Needed: a seal between a servo motor's rear bracket and the cap over its encoder, good for water jets, oil mist and 100 °C. Sizes are from the shaft's axis, seen from behind, with y up.

- Both faces are flat and machined, and stand 0.8 mm apart once screwed down. There is no metal stop.
- Cap opening: 74 mm across, joined at the top by a channel 34 wide up to y = 52.5, then 22 wide up to y = 58.
- A round rim on the bracket, 73.6 mm across and 2.5 mm high, passes through the joint into the cap's opening and centres the cap.
- Cap's outer edge: a foot 82 across with eight corners, at (±40.3, ±28.8) and (±28.8, ±40.3), and a connector block 39.7 wide up to y = 61.5.
- Four M3 screws at x = ±35.5, y = ±24, and a 3 mm dowel at (24, -35.5), all passing through the joint.
- 6,000 a year.

With no stop in the joint, the screws set the squeeze. A 1 mm sheet pressed to 0.8 mm is compressed by 20%, enough to fill machined faces, and a thin sheet spreads little under the screws. NBR stands the oil.

The outline follows the cap's foot and block, so the rubber covers the whole face: 4 mm wide round the encoder and 3.2 mm beside the channel, where the block presses on 2.9 mm of it. The opening copies the cap's hollow, slips over the bracket's rim with 0.2 mm to spare all round, and leaves the way free for the signal wires.

The screw and dowel holes are 3.4 mm. The dowel is off centre, so the gasket, like the cap, goes on only one way round. All of it is one flat piece from a steel-rule die, with no joint in the sealing band.

The model, in build123d:

```python
"""Cap gasket."""

import math
from build123d import *

DRAFT = 1.5  # outer walls of the die castings
CLEAR = {2: 2.4, 2.5: 2.9, 3: 3.4, 4: 4.5, 5: 5.5}  # ISO 273 medium clearance holes
CAP_DOWEL = (24, -35.5)
GASKET_SHEET = 1
CAP_BORE = 74
FOOT = 80.5
FOOT_ARM = 57.5
FOOT_D = 82
CAP_SCREW_Y, CAP_SCREW_Z = 35.5, 24
BLOCK_TOP = 61.5
BLOCK_ROOM_W, BLOCK_NECK_W, BLOCK_RAIL, BLOCK_ROOF = 34, 22, 52.5, 58  # inside the block


def lean(height, angle=DRAFT):
    """How far a drafted wall moves over that height."""
    return height * math.tan(math.radians(angle))


def corners(x, y):
    return [(x, y), (-x, y), (-x, -y), (x, -y)]


def outline(points, plane=Plane.XY):
    """A closed sketch through (u, v) corners; a third number rounds that corner."""
    with BuildSketch() as sketch:
        Polygon(*[p[:2] for p in points], align=None)
        for u, v, r in (p for p in points if len(p) > 2):
            fillet(sketch.vertices().sort_by_distance((u, v, 0))[0], r)
    return plane * sketch.sketch


def discs(places, d, z=0.0):
    with BuildSketch(Plane.XY.offset(z)) as sketch:
        with Locations(*places):
            Circle(d / 2)
    return sketch.sketch


CAP_SCREWS = corners(CAP_SCREW_Y, CAP_SCREW_Z)


def cap_room(z=0.0):
    """The hollow of the connector block, z behind the cap's mouth."""
    room, neck, rail, roof = (size - lean(z) for size in (BLOCK_ROOM_W / 2, BLOCK_NECK_W / 2, BLOCK_RAIL, BLOCK_ROOF))
    half = [(room, CAP_BORE / 4), (room, rail, 2), (neck, rail, 1.5), (neck, roof, 2)]
    return outline(half + [(-p[0], *p[1:]) for p in reversed(half)], Plane.XY.offset(z))


with BuildPart() as gasket:
    with BuildSketch():
        RectangleRounded(FOOT, FOOT_ARM, 1)
        RectangleRounded(FOOT_ARM, FOOT, 1)
        Circle(FOOT_D / 2)
        with Locations((0, BLOCK_TOP / 2)):
            RectangleRounded(BLOCK_ROOM_W + 6.4, BLOCK_TOP, 1)
        Circle(CAP_BORE / 2, mode=Mode.SUBTRACT)
        add(cap_room(), mode=Mode.SUBTRACT)
        add(discs([*CAP_SCREWS, CAP_DOWEL], CLEAR[3]), mode=Mode.SUBTRACT)
    extrude(amount=GASKET_SHEET)

result = gasket.part
```
